A positioning antenna stands on a post at the tip of a V-shaped aluminium frame on a survey boat. This part fills the tip of the V and carries the post.

- Datum: the inner face of the V's end plate, on the centreline. There the inner sides of the two arms lie 10.5 mm from the centreline, and each diverges from it at 30 degrees.
- The post's axis is 108 mm from the datum. Its flat foot is 25 mm across and takes one M8 screw from below.
- The post's foot must be level with the arms' tops.
- A snagged rope can pull sideways with 50 N, 145 mm above the foot.
- Salt spray, no pockets that hold water.
- 160 are needed each year.

A rope pull makes 50 x 145 = 7.3 N m at the post's foot, and the part must bring this into both arms.

A flat plate between the arms does it. I laser-cut it from 5 mm 5052-H32 and weld it along both slanting edges. It is a trapezium, 21 mm wide at the tip and 178 mm wide at 136 mm, so it reaches 28 mm past the post's axis and has metal on all sides of the foot.

Half of the moment goes to each side. If only a strip as wide as the foot worked, less its 9 mm screw hole, its modulus would be 16 x 5²/6 = 67 mm³ and the stress 54 MPa. The real plate spreads the load further.

The single 9 mm hole clears the M8 screw. The plate has no folds, so water runs off.

The part in build123d (millimetres):

```python
"""Antenna pad."""

from math import cos, hypot, radians, tan
from build123d import *

def cosd(a):
    return cos(radians(a))


def tand(a):
    return tan(radians(a))


CLEAR = {3: 3.4, 4: 4.5, 5: 5.5, 6: 6.6, 8: 9, 10: 11}  # ISO 273 medium
RAIL_X = 313
ARM = 45
ARM_ANGLE = 30
ARM_RUN = 434
ARM_INNER_X = RAIL_X - ARM / cosd(ARM_ANGLE)
PAD_T = 5
PAD_L = 136
MAST_IN = 108
MAST_TAP = 8


def outline(points, radii=None):
    """A polygon with some of its corners rounded: radii is one radius, or {corner's number: radius}."""
    if sum(a[0] * b[1] - b[0] * a[1] for a, b in zip(points, [*points[1:], points[0]])) < 0:
        face = Face(Wire.make_polygon([(*p, 0) for p in points[::-1]]))
    else:
        face = Face(Wire.make_polygon([(*p, 0) for p in points]))
    radii = radii if isinstance(radii, dict) else dict.fromkeys(range(len(points)), radii) if radii else {}
    for k, r in radii.items():
        face = face.fillet_2d(r, [min(face.vertices(), key=lambda v: hypot(v.X - points[k][0], v.Y - points[k][1]))])
    return face


def both_sides(half):
    """The points of a starboard half, and their mirror images."""
    return [*half, *[(-x, y) for x, y in half[::-1] if x]]


def pad(plane, face, t, holes=(), mode=Mode.ADD):
    """Extrudes the face from the plane, with round holes (x, y, diameter)."""
    for x, y, d in holes:
        face -= Face(Wire.make_circle(d / 2)).moved(Pos(x, y))
    extrude(plane * face, t, dir=plane.z_dir, mode=mode)


tip = ARM_INNER_X - ARM_RUN * tand(ARM_ANGLE)
with BuildPart() as plate:
    pad(Plane.XY, outline(both_sides([(tip, 0), (tip + PAD_L * tand(ARM_ANGLE), PAD_L)])), PAD_T, [(0, MAST_IN, CLEAR[MAST_TAP])])

result = plate.part
```
